A helicopter's swashplate has an outer ring that must tilt and rise but not turn. A 2 mm steel pin points forward from that ring; your part stops the pin from moving sideways.

Take the mast's axis and the top of the upper deck as datum. The swashplate's centre is 36 mm up at mid travel and moves 4 mm each way. It also tilts up to 12°, even at the ends of that travel. The pin lies on a line through that centre and reaches about 25 mm ahead of the mast. It is screwed into the ring last, from the front, when your part already stands on the deck. Your part stands 20 mm ahead of the mast on the deck, a 1.5 mm plate that can be drilled and is reachable from below. It is at least 12 mm wide each side of the centre line there, but narrows toward the mast, to 9 mm each side at 18.25 mm ahead of it.

The rotor head's arms sweep past 47 mm above the deck. Side load from bearing drag is under 1 N. The pin must never leave the guide. 1,000 a year.

At full lift and tilt the pin's centre moves about 8.6 mm up or down at the guide's far face. The slot is therefore 20 mm long, from 25.7 to 45.7 mm above the deck, and closed at both ends so that the pin can't escape. It is 2.1 mm wide: 0.1 mm of play lets the ring turn by only 0.3°.

A bridge of 0.7 mm closes the top at 46.4 mm, just under the sweeping arms. The stem is 6 x 3.5 mm; 1 N at the top of the slot puts under 5 MPa in the two legs beside it (0.5 N x 20 mm each).

I mill it from 6061-T6, profiled on a carrier, then turned over and faced. Inside corners are 1.05 mm in radius, for a small cutter. The foot spreads to 16.4 mm and takes two M2 screws from below, 12 mm apart, because a single screw would let the guide twist.

The model, in CadQuery:

```python
"""Swash guide. Drawn in x, across the machine, and y, up from the deck's top; z = 0 is its middle, 20 mm ahead of the mast's axis.
Two screws in its foot keep it from turning."""

import cadquery as cq

SIDES = (-1, 1)
M2 = 2
CORNER = 1.05
GUIDE_T = 3.5
GUIDE_W = 6
GUIDE_H = 46.4
GUIDE_FOOT = 3.5
GUIDE_SCREW_Y = 6
GUIDE_SLOT, GUIDE_SLOT_L, GUIDE_BRIDGE = 2.1, 20, 0.7  # the slot is closed at both ends

stem, foot = GUIDE_W / 2, GUIDE_SCREW_Y + 2.2
guide = (
    cq.Workplane("XY")
    .polyline([(-foot, 0), (foot, 0), (foot, GUIDE_FOOT), (stem, GUIDE_FOOT), (stem, GUIDE_H), (-stem, GUIDE_H), (-stem, GUIDE_FOOT), (-foot, GUIDE_FOOT)])
    .close()
    .moveTo(0, GUIDE_H - GUIDE_BRIDGE - GUIDE_SLOT_L / 2)
    .slot2D(GUIDE_SLOT_L, GUIDE_SLOT, 90)
    .extrude(GUIDE_T / 2, both=True)
)
guide = guide.edges("|Z and >Y").fillet(2)
guide = (
    guide.edges("|Z")
    .edges(cq.selectors.BoxSelector((-stem - 1, GUIDE_FOOT - 1, -1), (stem + 1, GUIDE_FOOT + 1, 1)))
    .fillet(CORNER)
)

screws = (
    cq.Workplane("XZ")
    .pushPoints([(side * GUIDE_SCREW_Y, 0) for side in SIDES])
    .circle(M2 / 2)
    .extrude(-GUIDE_FOOT)
)

result = guide.cut(screws)
```
